A wafer transfer robot's pedestal stands on the tool's open frame by this part. Positions are (x, y) in mm from the turning axis, y to the rear.
- Tool: M10 bolts on a 245 square, reachable outside a shell 262 square with corners cut 39; levelling beside each bolt; flat contact below.
- Frame feet, tapped M8: (±121.5, ±35), (±106, ±99). Dowels, 5: ±(121.5, 47).
- Lift housing, tapped M5: x −87.25 and 37, y 73.25 and 122.75; jams lift it with 2,100 N at (0, 98).
- Panel, tapped M4: (14, −124.5), (72, −124.5).
- Buffers, M4 studs 8 long: (±84.25, 0).
- Fan, bore 76, M4 holes on a 71.5 square: (−52, −74), blowing down.
- M3 screws: board (±50, −15), (±50, 45); guide (87, −110.15); ties (58, −60), (44, −58), (68, −42), (66, 26), (32, 59), (98, −42), (66, −26), (4, −62).
- Within 340 square; ISO class 5 air; 300 a year.

The tool's bolts must be reached with the shell on. Their centres lie 15.6 mm outside its cut corners, so the plate is 298 mm square, with corners cut by 30 mm. Two M8 threads beside each bolt take levelling screws.

I mill the plate from 6061-T6, because nearly everything on it is a hole in an accurate place. The screws of frame, lift housing and panel come from below, and their heads are sunk 0.3 mm so that the underside lies flat. The M8 heads set the thickness: their 8.3 mm counterbores leave 5.7 mm of the 14 mm to clamp. In a jam the housing's M5 screws at x = 37 take 2,100 × 87.25 / 124.25 / 2 = 737 N each.

The buffers' threads are 11 mm deep and stay closed underneath. Six slots under the fan, 9 mm wide, follow its round bore and let the air out through the tool's open frame.

The part in FreeCAD (millimetres):

```python
"""Base plate."""

import math
import FreeCAD as App
import Part
from FreeCAD import Vector

CLEARANCE = {4: 4.5, 5: 5.5, 8: 9}
COUNTERBORE = {4: 8, 5: 9.5, 8: 14}
HEAD_SINK = 0.3  # cap heads lie this far under the face
PRESS = 0.02
PITCH = 5
CONDUIT_CLIP_BORE, CONDUIT_CLIP_WALL = 21, 1.8
BODY_W = 262
BASE_W, BASE_CUT, BASE_T, BASE_EDGE = 298, 30, 14, 0.5
BASE_R = 6
ANCHOR_PITCH, ANCHOR_D, LEVEL_OFFSET, LEVEL_M = 245, 11, 14, 8
SKIN = 1.5
INSIDE = BODY_W / 2 - SKIN
UPRIGHT_T = 16
UPRIGHT_SCREW_Y = 35
DOWEL_Y = -47
UPRIGHT_X = INSIDE - UPRIGHT_T / 2
POST_X = 106
POST_Y = 99
PANEL_FRAME_T = 10
PANEL_FEET = (14, 72)
EXHAUST_FAN_HOLES, EXHAUST_FAN_SCREW = 71.5, 4
EXHAUST_AT, EXHAUST_SLOT_W, EXHAUST_SLOT_PITCH = (-52, -74), 9, 12
EXHAUST_SLOTS_L = (46, 66, 74, 74, 66, 46)
BOARD_L = 110
BOARD_W = 70
BOARD_Y = 15
BOARD_EDGE = 5
BASE_TIES = {"trunk": (58, -60), "signals": (44, -58), "lift front": (68, -42), "lift side": (66, 26), "lift rear": (32, 59),
             "limits side": (98, -42), "limits board": (66, -26), "fan": (4, -62)}
LIFT_MOTOR_CIRCLE = 70
RAIL_SEAT = 1
BLOCK_H = 24
RAIL_X = INSIDE - UPRIGHT_T + RAIL_SEAT
SCREW_Y = 98
LIFT_TEETH = (20, 20)
LIFT_BELT = 225
HOUSING_X = (-94, 44)
CHEEK_T = 11.5
BLOCK_SHIM_T = 0.5
CHEEK_X = RAIL_X - BLOCK_H - BLOCK_SHIM_T - CHEEK_T
STANDING_Y = -115
GUIDE_REAR = -104
GUIDE_CORNER = 11  # radius of the guide's bend; its foot begins behind this, with the screw in the foot's middle
GUIDE_SCREW_X = 87


def polar(r, angle, at=(0, 0)):
    return at[0] + r * math.cos(math.radians(angle)), at[1] + r * math.sin(math.radians(angle))


def circle(d, n, start=0, at=(0, 0)):
    return [polar(d / 2, start + 360 * k / n, at) for k in range(n)]


def grid(w, h, at=(0, 0)):
    return [(at[0] + a * w / 2, at[1] + b * h / 2) for a in (-1, 1) for b in (-1, 1)]


def holes(points, d, z0, z1):
    return [Part.makeCylinder(d / 2, z1 - z0, Vector(x, y, z0)) for x, y in points]


def drill(body, points, d, depth):
    """Holes into the top face at each point; a tapped one has its thread's size."""
    return body.cut(holes(points, d, BASE_T - depth, BASE_T))


def counterbore(body, points, m):
    """Screw holes through the plate, with their heads sunk in the bottom face."""
    body = body.cut(holes(points, CLEARANCE[m], 0, BASE_T))
    return body.cut(holes(points, COUNTERBORE[m], 0, m + HEAD_SINK))


def slot(x, y, length, width, height):
    r = width / 2
    a = length / 2 - r
    p1, p2 = Vector(x - a, y - r, 0), Vector(x + a, y - r, 0)
    p3, p4 = Vector(x + a, y + r, 0), Vector(x - a, y + r, 0)
    wire = Part.Wire([
        Part.LineSegment(p1, p2).toShape(),
        Part.Arc(p2, Vector(x + a + r, y, 0), p3).toShape(),
        Part.LineSegment(p3, p4).toShape(),
        Part.Arc(p4, Vector(x - a - r, y, 0), p1).toShape(),
    ])
    return Part.Face(wire).extrude(Vector(0, 0, height))


def octagon(width, cut, r, height):
    """A square plate with cut corners and rounded upright edges."""
    h = width / 2
    k = h - cut
    points = [(k, -h), (h, -k), (h, k), (k, h), (-k, h), (-h, k), (-h, -k), (-k, -h)]
    wire = Part.makePolygon([Vector(x, y, 0) for x, y in points + points[:1]])
    plate = Part.Face(wire).extrude(Vector(0, 0, height))
    uprights = [e for e in plate.Edges if abs(e.CenterOfMass.z - height / 2) < 0.01]
    return plate.makeFillet(r, uprights)


LIFT_CENTRES = (LIFT_BELT - LIFT_TEETH[0] * PITCH) / 2
LIFT_MOTOR_AT = (-LIFT_CENTRES, SCREW_Y)
SIDES = (-1, 1)
FRAME_SCREWS = grid(2 * UPRIGHT_X, 2 * UPRIGHT_SCREW_Y) + grid(2 * POST_X, 2 * POST_Y)
TOP_DOWELS = [(s * UPRIGHT_X, s * DOWEL_Y) for s in SIDES]
BASE_DOWELS = [(x, -y) for x, y in TOP_DOWELS]
LIFT_MOTOR_SCREWS = circle(LIFT_MOTOR_CIRCLE, 4, 45, LIFT_MOTOR_AT)
HOUSING_SCREWS = [(x, y) for x in (LIFT_MOTOR_SCREWS[1][0], HOUSING_X[1] - 7) for _, y in LIFT_MOTOR_SCREWS[1:3]]
BOARD_SCREWS = grid(BOARD_L - 2 * BOARD_EDGE, BOARD_W - 2 * BOARD_EDGE)
EXHAUST_SCREWS = grid(EXHAUST_FAN_HOLES, EXHAUST_FAN_HOLES, EXHAUST_AT)
LOW_BUFFERS = [(s * (CHEEK_X + CHEEK_T / 2), 0) for s in SIDES]
PANEL_FOOT_SCREWS = [(x, PANEL_FRAME_T / 2 - INSIDE) for x in PANEL_FEET]
P_CLIP_R = CONDUIT_CLIP_BORE / 2 + CONDUIT_CLIP_WALL
GUIDE_Y = STANDING_Y - P_CLIP_R
GUIDE_WEB_W = GUIDE_REAR - GUIDE_Y - GUIDE_CORNER
GUIDE_SCREW = (GUIDE_SCREW_X, GUIDE_REAR - GUIDE_WEB_W / 2)


def make_base_plate():
    p = octagon(BASE_W, BASE_CUT, BASE_R, BASE_T)
    p = p.makeChamfer(BASE_EDGE, [e for e in p.Edges if e.CenterOfMass.z > BASE_T - 0.01])
    anchors = grid(ANCHOR_PITCH, ANCHOR_PITCH)  # M10 bolts into the tool's frame
    p = drill(p, anchors, ANCHOR_D, BASE_T)
    levellers = [(x + s * math.copysign(LEVEL_OFFSET, x), y - s * math.copysign(LEVEL_OFFSET, y)) for x, y in anchors for s in SIDES]
    p = drill(p, levellers, LEVEL_M, BASE_T)
    # seats of frame, lift drive, panel, buffers, board, loop guide and tie mounts
    p = counterbore(p, FRAME_SCREWS, 8)
    p = counterbore(p, HOUSING_SCREWS, 5)
    p = counterbore(p, PANEL_FOOT_SCREWS, 4)
    p = drill(p, BASE_DOWELS, 5 - PRESS, BASE_T)
    p = drill(p, LOW_BUFFERS, 4, 11)
    p = drill(p, [(x, y + BOARD_Y) for x, y in BOARD_SCREWS] + [GUIDE_SCREW] + list(BASE_TIES.values()), 3, 9)
    for k, length in enumerate(EXHAUST_SLOTS_L):  # the exhaust leaves under the tool's frame, far below the wafer
        y = EXHAUST_AT[1] + (k - (len(EXHAUST_SLOTS_L) - 1) / 2) * EXHAUST_SLOT_PITCH
        p = p.cut(slot(EXHAUST_AT[0], y, length, EXHAUST_SLOT_W, BASE_T))
    return drill(p, EXHAUST_SCREWS, EXHAUST_FAN_SCREW, BASE_T)


result = make_base_plate()
Part.show(result)
```
